- Closes the rear of a chest of drawers and keeps the case square. The load is 200 N sideways at the top, 652 mm above the base.
- Datum: middle of the width, top of the base frame, on which it stands.
- The side walls are 864 mm apart. Their grooves, and one in the top whose mouth is at 652 mm, are 6 mm deep and are cut to the panel's thickness plus 0.8 mm. It is slid in from above.
- Two rails touch its front face, centred 135 and 517 mm up. They take 4.2 mm screws at ±120 and ±360 mm.
- Wall brackets at ±200 mm, 30 mm wide, reach through it from under the top and hang down 75 mm. A driver must reach their screws from the front.
- Weight here is welcome: each kilogram adds about 5 N m against tipping.
- Up to 12 mm thick. Dry winters, damp summers. 1,500 a year.

A 3 mm hardboard panel would close the chest, but here weight is useful. I use 9 mm MDF, about 3.8 kg, which adds some 19 N m against tipping.

The panel is 874.4 x 657.2 mm. That puts 5.2 mm in each 6 mm groove and leaves 0.8 mm for swelling and for sliding it in.

The grooves alone would let the case rack, so the screws do the squaring. The side load gives 200 × 0.652 = 130 N m. Over the 382 mm between the rails that is 341 N on each rail, or 85 N along the rail on each of four screws. These forces would also turn the panel, and the screws must hold it up and down too: 130 × 0.36 / (4 × (0.36² + 0.12²)) = 81 N on each outer screw. Together that is √(85² + 81²), or about 117 N, on each outer screw. The holes are 4.5 mm.

Two notches in the upper edge, 45 mm wide and 90 mm deep, clear the brackets by 7.5 mm on each side and by nearly 10 mm below. Their corners have a 10 mm radius, which a router cuts in one pass. The rest is a plain saw cut, painted white.

CAD program (CadQuery, mm):

```python
"""Back."""

import cadquery as cq

WIDTH = 900
HEIGHT = 785
BOARD = 18
GROOVE_D, GROOVE_PLAY = 6, 0.8
BACK_T = 9  # the back, which squares the case and weighs against open drawers
BACK_SCREW_X = (-360, -120, 120, 360)
NOTCH_W, NOTCH_H, NOTCH_R = 45, 90, 10  # for the wall brackets
RAIL_H = 50
CROSS_RAIL_IN = 110  # from top and base, clear of the notches and of a key on the leg bolts
BRACKET_X = 200
FRAME_T = 15
LEG_H = 98
PAD_T = 2
FRAME_Z = PAD_T + LEG_H
CASE_Z, TOP_Z = FRAME_Z + FRAME_T, HEIGHT - BOARD
INNER_W, SIDE_H = WIDTH - 2 * BOARD, TOP_Z - CASE_Z
TUCK = GROOVE_D - GROOVE_PLAY
BACK_W, BACK_H = INNER_W + 2 * TUCK, SIDE_H + TUCK
CROSS_RAILS = (CROSS_RAIL_IN, SIDE_H - CROSS_RAIL_IN - RAIL_H)
BACK_SCREWS = [(x, z + RAIL_H / 2) for z in CROSS_RAILS for x in BACK_SCREW_X]
BACK_SCREW_D = 4.5

notches = (
    cq.Workplane("XZ")
    .pushPoints([(-BRACKET_X, BACK_H), (BRACKET_X, BACK_H)])
    .rect(NOTCH_W, 2 * NOTCH_H)
    .extrude(BACK_T, both=True)
    .edges("|Y")
    .fillet(NOTCH_R)
)

back = (
    cq.Workplane("XY")
    .box(BACK_W, BACK_T, BACK_H, centered=(True, True, False))
    .cut(notches)
    .faces("<Y")
    .workplane(origin=(0, 0, 0))
    .pushPoints(BACK_SCREWS)
    .hole(BACK_SCREW_D)
)

result = back
```
